Closing the rear of a flat-packed cabinet, this piece also keeps the carcass square when the loaded cabinet is pushed sideways with about 300 N. From the cabinet's centreline and the floor, the rear posts' inner edges are at ±310 mm, with rebates 15 mm wide and 4 mm deep that run from height 54 to the top's underside at 732; rails to screw into lie at heights 60 to 100 and 692 to 732, and an 18 mm divider is centred at x = 3.5. Two wall straps are screwed through it into the upper rail at x = ±220, height 712, with 4.2 mm screws. The buyer fits it with a screwdriver; its inner face shows in the cupboard and should be real wood; 2,000 a year.

The rebates allow 4 mm, so I use 4 mm MDF veneered with oak on both faces, sawn to 649 x 672 mm. That leaves 0.5 mm at each side, enough for the buyer to square the carcass before driving the screws. It covers the rails from height 60 up to the top.

The sheet itself is hardly loaded: 300 N over 649 x 4 mm is 0.12 MPa in shear. The screws matter more. Three up each post share about 300 N, or 100 N each. Two more go into each rail and two into the divider, which also keeps the thin sheet from bulging.

These 12 holes are countersunk, so the heads lie flush. The strap holes are plain, 4.5 mm across, so the strap screws pass through and grip in the rail.

The model, in FreeCAD:

```python
"""Back panel."""

import FreeCAD as App
import Part
from FreeCAD import Vector

WIDTH = 700
HEIGHT = 750
BOARD = 18
OVERHANG = 20
LEG = 70
RAIL = 30
STILE = 25  # centre stile and drawer rails
REAR_POST = 20
REAR_RAIL = 40
THIN = 4
BACK_REBATE = 15
ROOM = 0.5
OUTER = WIDTH / 2 - OVERHANG  # x of the posts' outer faces
WALL = OUTER - REAR_POST  # x of the side frames' inner faces
CEILING = HEIGHT - BOARD
SILL, HEAD = LEG + RAIL, CEILING - RAIL
MID = (SILL + HEAD) / 2
REAR_RAIL_Z = [SILL - REAR_RAIL, CEILING - REAR_RAIL]
DIVIDER_X = (STILE - BOARD) / 2  # puts one face of the divider flush with the centre stile's edge
CLEARANCE, SINK, PAN_HOLE = 4, 7, 4.5
BACK_X = WALL + (BACK_REBATE - ROOM) / 2
BACK_ON_POST, BACK_ON_RAIL, BACK_ON_DIVIDER = (MID - 250, MID, MID + 250), (-160, 160), (MID - 100, MID + 100)
BACK_SCREWS = [(s * BACK_X, z) for s in (-1, 1) for z in BACK_ON_POST] + [(DIVIDER_X, z) for z in BACK_ON_DIVIDER] \
    + [(x, z + REAR_RAIL / 2) for x in BACK_ON_RAIL for z in REAR_RAIL_Z]
STRAP_X, STRAP_Z = (-220, 220), CEILING - REAR_RAIL / 2

half = WALL + BACK_REBATE - ROOM
back = Part.makeBox(2 * half, THIN, CEILING - REAR_RAIL_Z[0], Vector(-half, -THIN, REAR_RAIL_Z[0]))

inward = Vector(0, -1, 0)
holes = []
for x, z in BACK_SCREWS:
    holes.append(Part.makeCylinder(CLEARANCE / 2, THIN, Vector(x, 0, z), inward))
    holes.append(Part.makeCone(SINK / 2, CLEARANCE / 2, (SINK - CLEARANCE) / 2, Vector(x, 0, z), inward))
for x in STRAP_X:
    holes.append(Part.makeCylinder(PAN_HOLE / 2, THIN, Vector(x, 0, STRAP_Z), inward))
back = back.cut(holes)

result = back
Part.show(result)
```
